A band-driven spear launcher needs a lever that holds the spear against 250 N until a sear lets it go, under salt water, 100 a year. From its 4 mm pivot pin, the spear's 7 mm shaft runs below with its top 5.5 mm down; the holding wall of its notch, which is 6.5 mm long, begins 8.4 mm forward and 7.5 mm down and leans back by 10 degrees, and its tail ends 12 mm aft. A 7 mm roller on the sear, centred 59.2 mm aft and 15.8 mm down, props the lever from below along a line leaning 14 degrees aft; freed, the lever may swing 16 degrees in a slot 4.6 mm wide under a cover 5.1 mm above the pin, and pushing the spear home must close it again.

All its work lies in one plane, so I laser-cut it from 4 mm stainless 304, which runs freely in the slot. Tumbling smooths tooth and foot.

The tooth follows the notch's 10 degree lean, so the spear's pull lifts it out once the foot is free. That pull acts about 8 mm from the pin and the roller 61 mm, so the roller carries only 250 x 8 / 61 = 33 N. The arm is 6.4 mm deep; just behind the hub it sees about 63 MPa.

The sole slopes 1 degree more than the sear's lean, so the load holds the sear in place. The foot's back is an arc about the pin. While the latch is open, the roller rests on that arc and cannot slip under early.

A lobe hangs down 3.1 mm behind the spear's tail. Pushed that far past its seat, the tail drives the lobe aft and shuts the latch. At 16 degrees the tooth clears the shaft by 0.8 mm.

The model, in build123d:

```python
"""Latch. Its outline is in (y, z), aft along the rail and up from the launcher's tilt pivot; the lever's own pivot pin is at LATCH_PIN."""

import math
from build123d import *

RAIL_TOP = 27
TRACK_H = 6
TRACK_SLOT = 5.5
SPEAR_D = 7
SPEAR_TAIL = 95
SPEAR_Z = RAIL_TOP + TRACK_H + math.sqrt(SPEAR_D**2 - TRACK_SLOT**2) / 2 + 0.05
NOTCH_Z = SPEAR_Z + 1.45
CATCH_Y = 74.6
CATCH_RAKE = 10  # the holding wall of the spear's notch and the latch's tooth lean back, so that friction can't hold the freed latch shut
LATCH_PIN = (83, 44.2)
LATCH_BORE = 4.1
LATCH_T = 4
LATCH_HUB = 4.4
TOOTH_W = 2.5
TOOTH_Z = 36.9
LATCH_ARM = 6.4
SOLE_TOE, SOLE_HEEL, SOLE_OVER = 3.5, 1.5, 1  # the sole before and behind the roller; it slopes so that the load holds the sear 1 degree past centre
SEAR_PIN = (133.5, -6.5)
SEAR_R = 36
SEAR_LEAN = 14
ROLLER = (3, 7, 3)
RESET_GAP, RESET_W, RESET_Z = 3.1, 4, 34  # the spear's tail, pushed home, shuts the latch by this lobe


def polar(radius, angle):
    return radius * math.cos(math.radians(angle)), radius * math.sin(math.radians(angle))


ROLLER_AT = Vector(SEAR_PIN) + Vector(polar(SEAR_R, 90 - SEAR_LEAN))
TOE, HEEL = (ROLLER_AT + Vector(along, ROLLER[1] / 2).rotate(Axis.Z, -SEAR_LEAN - SOLE_OVER) for along in (-SOLE_TOE, SOLE_HEEL))
LATCH_R = (HEEL - Vector(LATCH_PIN)).length


def on_catch(z):
    """The point (y, z) on the raked face at which the latch's tooth holds the spear."""
    return CATCH_Y + (z - NOTCH_Z) * math.tan(math.radians(CATCH_RAKE)), z


def latch_sketch():
    """In (y, z): tooth, hub, reset lobe, arm and foot. The foot's back is an arc about the pin, and keeps the roller aside while the latch is open."""
    y, z = LATCH_PIN
    top, low, under, lobe = z + LATCH_HUB, z - LATCH_HUB, z + LATCH_HUB - LATCH_ARM, SPEAR_TAIL + RESET_GAP
    back = (y + math.sqrt(LATCH_R**2 - LATCH_HUB**2), top)
    with BuildSketch() as latch:
        with BuildLine():
            Polyline(
                HEEL, TOE, (TOE.X, under), (lobe + 1.5 * RESET_W, under), (lobe + RESET_W, RESET_Z), (lobe, RESET_Z), (lobe, under),
                (y + 2 * LATCH_HUB, under), (y + LATCH_HUB / 2, low), on_catch(low), on_catch(TOOTH_Z), (CATCH_Y - TOOTH_W, TOOTH_Z),
                (CATCH_Y - TOOTH_W - 1, under), (y - LATCH_HUB / 2, top), back,
            )
            RadiusArc(back, HEEL, LATCH_R)
        make_face()
        fillet(latch.vertices().sort_by_distance((TOE.X, under, 0))[0], LATCH_T)
    return latch.sketch


flat = latch_sketch()
with BuildPart() as latch:
    extrude(flat, LATCH_T)
    with Locations(LATCH_PIN):
        Hole(LATCH_BORE / 2)

result = latch.part
```
